The front rail of a bench gripper sits one section higher and one section further forward than the beam that carries it, so only their corners face each other; these are rounded by 3.2 mm and do not touch. Two of these parts, 90 mm apart, join them in the nook below the rail and ahead of the beam.
- Datum: the line where the planes of the rail's underside and the beam's front face cross.
- The rail's underside runs 38.1 mm forward from it; the beam's front face runs 38.1 mm down.
- Each face has an 8.2 mm slot along its middle, 19.05 mm from the datum, for M8 nuts.
- When both fingers stall on a fixed object below them, each part takes 53 N upward, 195 mm ahead of the datum.
- Ten a year are needed, for a dry room.

Two faces at a right angle, each with a slot 19.05 mm from the datum, call for a short piece of angle. I saw it 33 mm wide from 38.1 × 38.1 × 6.35 mm angle in 6063-T6 and drill one 8.5 mm hole in each leg.

The load tips the rail about the end of its flat, 3.2 mm from the datum, with 53 × 0.192 = 10.2 N m. The rail's screw holds that 15.85 mm further on, so it pulls with about 640 N. The leg bends at the inner face of the other leg, 12.7 mm from the screw: 640 × 12.7 / (33 × 6.35² / 6) = 37 MPa, which is light duty for this alloy. The inner corner keeps a 1.5 mm radius.

Both screws sit in the same nook. With button heads 14 mm across and 4.4 mm high, they still clear each other by more than 1 mm.

The model, in FreeCAD:

```python
"""Rail bracket."""

import FreeCAD as App
import Part
from FreeCAD import Vector

PROFILE = 38.1
ANGLE_WALL, ANGLE_HOLE = 6.35, 8.5
BRACKET_W = 33
BRACKET_R = 1.5


def bracket_outline():
    return [(0, 0), (PROFILE, 0), (PROFILE, ANGLE_WALL), (ANGLE_WALL, ANGLE_WALL), (ANGLE_WALL, PROFILE), (0, PROFILE)]


corners = [Vector(x, y, -BRACKET_W / 2) for x, y in bracket_outline()]
section = Part.Face(Part.makePolygon(corners + corners[:1]))
bracket = section.extrude(Vector(0, 0, BRACKET_W))

# Round the inside corner and the inner edge of each leg's tip
spots = [Vector(PROFILE, ANGLE_WALL, 0), Vector(ANGLE_WALL, ANGLE_WALL, 0), Vector(ANGLE_WALL, PROFILE, 0)]
rounded = [e for e in bracket.Edges if any((e.CenterOfMass - s).Length < 1e-6 for s in spots)]
bracket = bracket.makeFillet(BRACKET_R, rounded)

# One hole through each leg
holes = [
    Part.makeCylinder(ANGLE_HOLE / 2, 2 * ANGLE_WALL, Vector(PROFILE / 2, -ANGLE_WALL / 2, 0), Vector(0, 1, 0)),
    Part.makeCylinder(ANGLE_HOLE / 2, 2 * ANGLE_WALL, Vector(-ANGLE_WALL / 2, PROFILE / 2, 0), Vector(1, 0, 0)),
]
bracket = bracket.cut(holes)

result = bracket
Part.show(result)
```
